On the front of a robot's elbow housing, customers plug in their signal cables and air. This part carries the four sockets and closes the opening behind them. Datum: centre of the opening, x across, y up.
- Housing: opening 136 × 104 with 10 mm corners; M6 threads at (±87, ±64) and (0, ±64); flat face of 200 × 155 free.
- Two large sockets at (±44, 30) and two small ones at (±44, −36). Each needs a 48 × 35 hole and four M4 screws at 70 × 32 pitch.
- Sockets are fitted from the front; there is no reaching behind once it is mounted.
- It takes the push and pull of plugging by hand, in dust and splashed coolant.
- 300 a year.

It is a flat piece with holes, so I laser-cut it from S235 sheet, tap, deburr and paint it. No tooling is needed for 300 a year.

The sockets are screwed on from the front and nobody can hold a nut behind, so the sheet itself takes the M4 threads. At 5 mm thick it gives 1.25 diameters of thread. The screws use one of them, enough when they only see the pull of a plug.

The outline is 192 × 146 with 9 mm corners. That leaves 9 mm from the centre of each M6 hole to the edge and covers the housing's opening, enlarged as asked below, by 26 mm at the sides and 17 mm above and below. Between the cut-outs stand webs of 40 mm across and 31 mm up and down, so the sheet stays stiff when a plug is pushed in. The cut-outs have 2 mm corners.

The cut-outs of the small sockets reach 53.5 mm below the centre and an opening of 136 × 104 only 52, so the housing blocks 1.5 mm along the bottom of each hole and up to 4.4 mm at its outer corner. I am asking the housing's designer to enlarge the opening to 140 × 112 with 6 mm corners, which clears all four holes. It should be no wider: the housing has 9 mm clamping holes at (±78, 0), and this leaves 3.5 mm of wall beside them.

With the bare sheet on the housing, coolant would creep in to the wiring. A 2 mm gasket of closed-cell nitrile sponge goes between them, cut to the sheet's outline, with the enlarged opening and the six M6 holes. The housing's face is left as cast, and firm rubber would not fill its hollows midway between screws 128 mm apart. The M6 × 16 screws are tightened until the sponge is about 1 mm thick, which leaves them 10 mm of thread in the housing, and threadlocker holds them there.

CAD program (FreeCAD, mm):

```python
"""Socket plate."""

import FreeCAD as App
import Part
from FreeCAD import Vector


def corners(width, height):
    return tuple((a * width / 2, b * height / 2) for a in (-1, 1) for b in (-1, 1))


CLEARANCE = {3: 3.4, 4: 4.5, 5: 5.5, 6: 6.6, 8: 9, 10: 11, 12: 13.5, 16: 17.5}
PLATE_T = 5
SOCKET_PITCH, SOCKET_CUT_OUT = (70, 32), (48, 35)
SOCKET_SCREW = 4
SOCKET_PLATE = (192, 146)  # a gasket of 2 mm nitrile sponge with this outline lies behind it
SOCKET_PLATE_SPOTS = corners(174, 128) + ((0, -64), (0, 64))
LARGE_SOCKET_SPOTS, SMALL_SOCKET_SPOTS = [(-44, 30), (44, 30)], [(-44, -36), (44, -36)]


def rounded(width, height, radius, x=0, y=0):
    """A block as thick as the plate, its upright edges rounded."""
    block = Part.makeBox(width, height, PLATE_T, Vector(x - width / 2, y - height / 2, 0))
    upright = [e for e in block.Edges if abs(e.CenterOfMass.z - PLATE_T / 2) < 0.01]
    return block.makeFillet(radius, upright)


def disc(diameter, x=0, y=0):
    return Part.makeCylinder(diameter / 2, PLATE_T, Vector(x, y, 0))


cutters = [disc(CLEARANCE[6], x, y) for x, y in SOCKET_PLATE_SPOTS]
for x, y in LARGE_SOCKET_SPOTS + SMALL_SOCKET_SPOTS:
    cutters.append(rounded(*SOCKET_CUT_OUT, 2, x, y))
    # tapped right through the plate
    cutters += [disc(SOCKET_SCREW, x + dx, y + dy) for dx, dy in corners(*SOCKET_PITCH)]

result = rounded(*SOCKET_PLATE, 9).cut(cutters)
Part.show(result)
```
